Four of these hold a 230 g keypad in its frame until the frame's clamps are tightened. Measure x from the module's centre line and depth from its front, in mm.
- Fixing: chassis front at depth 1.6, with 2 mm pegs at x 39 and 43; its side wall is slotted 5.7 wide for the clip
- Faceplate in front: back at depth 0.6; skirt's inside at x 50.9, down to depth 5.7
- Frame ledge: edge at x 51.5, front at depth 11; the module enters face first, so the ledge passes from front to back
- Rear cover's side at x 47.5
- Freed by a finger from behind with under 10 N, without taking a set
- Outdoor air
- 80,000 a year

The catch must spring past a ledge only 11 mm deep, and 0.4 mm steel strip can do that by bending in its foot as well as its leg. I choose 420 stainless, pierced and formed soft on a multi-slide, then hardened to about 47 HRC and passivated.

The strap is 5.3 mm wide, with 2.2 mm holes for the pegs. Its foot slopes 6° forward to the bend, which leaves it room to flex and stays 0.2 mm clear of the faceplate. A 30° ramp rides over the ledge, and a square step then overlaps the ledge's front by 1 mm. The arm then leans outwards, away from the cover, and ends in a flared tail for the finger.

Release is estimated at 5 N, to be tested. The stress is 5 × 18 / (5.3 × 0.4² / 6) = 640 MPa, and similar at the peg hole. Soft strip would stay bent; hardened strip springs back. All bends are 0.6 mm inside, 1.5 thicknesses.

CAD program (OpenSCAD, mm):

```openscad
// Frame clip.

$fn = 96;

WIDTH = 103;
SHEET = 0.6;
SEAL_T = 1;
FRONT = SHEET + SEAL_T;
CLIP_W = 5.3;
CLIP_T = 0.4;
CLIP_BEND_R = 0.6;
LEG_X = 50.3;
ARM_X = 50.2;
KNEE_X = 50.8;
CATCH = 1;
RAMP = 30;
STEP_Z = 10.7;
TAIL_Z = 17;
TAIL = 30;
TAIL_L = 3;
HEEL = 6;
HEEL_GAP = 0.2;
FOOT_END = 35.5;
PEG_HOLE = 2.2;
PEG_XS = [39, 43];
eps = 0.01;

// The corners [x, z] of the clip's middle line: foot, heel, root, ramp, nose, step, knee, tail.
function clip_corners() =
    let (
        foot = FRONT - CLIP_T / 2,
        radius = CLIP_BEND_R + CLIP_T / 2,
        heel = SHEET + HEEL_GAP + CLIP_T / 2 + radius * (1 - tan(45 + HEEL / 2)),
        nose = WIDTH / 2 + CATCH - CLIP_T / 2 + radius * (tan(45 + RAMP / 2) - 1)
    )
    [
        [FOOT_END, foot],
        [LEG_X - (foot - heel) / tan(HEEL), foot],
        [LEG_X, heel],
        [LEG_X, STEP_Z - (nose - LEG_X) / tan(RAMP)],
        [nose, STEP_Z],
        [ARM_X, STEP_Z],
        [KNEE_X, TAIL_Z],
        [KNEE_X + TAIL_L * sin(TAIL), TAIL_Z + TAIL_L * cos(TAIL)]
    ];

function beside(point, heading, distance) =
    point + distance * [-sin(heading), cos(heading)];

// One side of the strip, offset to the left of the middle line: its start, an arc per bend, its end.
function clip_side(offset) =
    let (
        corners = clip_corners(),
        radius = CLIP_BEND_R + CLIP_T / 2,
        last = len(corners) - 1,
        headings = [
            for (i = [0 : last - 1])
                let (d = corners[i + 1] - corners[i])
                atan2(d[1], d[0])
        ]
    )
    [
        beside(corners[0], headings[0], offset),
        for (i = [1 : last - 1])
            let (
                before = headings[i - 1],
                after = headings[i],
                turn = after - before,
                bend_r = sign(turn) * radius,
                centre = beside(corners[i], (before + after) / 2, bend_r / cos(turn / 2)),
                steps = ceil($fn * abs(turn) / 360)
            )
            for (j = [0 : steps])
                beside(centre, before + turn * j / steps, offset - bend_r),
        beside(corners[last], headings[last - 1], offset)
    ];

module clip() {
    left = clip_side(CLIP_T / 2);
    right = clip_side(-CLIP_T / 2);
    rotate([90, 0, 0])
        linear_extrude(height = CLIP_W, center = true)
            polygon(concat(left, [for (i = [len(right) - 1 : -1 : 0]) right[i]]));
}

module peg_holes() {
    for (x = PEG_XS)
        translate([x, 0, FRONT - CLIP_T - eps])
            cylinder(d = PEG_HOLE, h = CLIP_T + 2 * eps);
}

difference() {
    clip();
    peg_holes();
}
```
